Background: on a tilting ham stand, the hip end of a 7 to 9 kg cured ham rests on this part while it is sliced.

What it has to do:
- Sit on the end of a flat steel arm, 30 mm wide and 6 mm thick, and be welded to it. The arm is chromed afterwards.
- Take hips of different shapes, which settle by their own weight and don't roll sideways under the knife.
- Let the ham be lifted out and turned over without catching.
- Carry 110 N in use, and 150 N when someone leans on it, even if the hand lands on one side only.
- Show no sharp edge to hands or to the cloth that wipes it.
- Stand fat and salt.

Yearly number: 3,000, without dedicated forming tools.

A narrow U with flared sides lets hips of different widths find their own depth. The U is 24 mm wide inside, and its outside matches the 30 mm arm. Above it the sides flare at 45° and end in flat lips turned outward. The whole is 60 mm high and 108 mm wide.

One strip, 26 x 3 mm, makes all of this with six bends, so a laser and a press brake are enough. The inner radii are 3 mm, one thickness. The bends are made from the lips inward, and the lips are long enough to rest on the die.

The worst case is 150 N on the tip of one lip, 40.5 mm out from the leg: 6.1 N·m / 39 mm³ = 156 MPa. Cold-forming S355 leaves a factor of 2.3 and welds well to the arm. The lips turn the strip's ends away from the ham, and their corners are rounded by 2 mm. The strip's cut edges would be sharp to hands and cloth if left square, so they are rounded by 0.5 mm all round, on both faces, while the strip is still flat. Chrome goes on after welding.

The part in CadQuery (millimetres):

```python
"""Cradle."""

from math import cos, radians, sin, tan
import cadquery as cq

CRADLE_W, CRADLE_T, CRADLE_R, CRADLE_CORNER, CRADLE_EDGE = 26, 3, 3, 2, 0.5
CRADLE_U, CRADLE_LEG, CRADLE_WING, CRADLE_LIP, FLARE = 27, 36.5, 29, 20, 45


def step(point, length, angle):
    return point[0] + length * cos(radians(angle)), point[1] + length * sin(radians(angle))


heel = (CRADLE_U / 2, CRADLE_T / 2)
knee = step(heel, CRADLE_LEG, 90)
brim = step(knee, CRADLE_WING, FLARE)
tip = step(brim, CRADLE_LIP, 0)

# Sharp corners of the sheet's two faces, from the heel out to the lip
t = CRADLE_T / 2
mitre = t * tan(radians(FLARE / 2))
upper = [
    (heel[0] - t, heel[1] + t),
    (knee[0] - t, knee[1] + mitre),
    (brim[0] - mitre, brim[1] + t),
    (tip[0], tip[1] + t),
]
lower = [
    (heel[0] + t, heel[1] - t),
    (knee[0] + t, knee[1] - mitre),
    (brim[0] + mitre, brim[1] - t),
    (tip[0], tip[1] - t),
]


def fillet_bends(body, corners, radius):
    edges = [
        body.edges("|X").edges(cq.selectors.NearestToPointSelector((0, y, z))).val()
        for y, z in corners
    ]
    return body.newObject(edges).fillet(radius)


half = (
    cq.Workplane("YZ")
    .polyline([(0, 0), *lower, *upper[::-1], (0, CRADLE_T)])
    .close()
    .extrude(CRADLE_W / 2, both=True)
)
half = fillet_bends(half, [upper[0], lower[1], lower[2]], CRADLE_R)
half = fillet_bends(half, [lower[0], upper[1], upper[2]], CRADLE_R + CRADLE_T)
half = half.edges("|Z").edges(">Y").fillet(CRADLE_CORNER)
# From the lip's end, the rounding runs on along all the cut edges
half = half.faces(">Y").edges("|X").fillet(CRADLE_EDGE)

result = half.mirror("XZ", union=True)
```
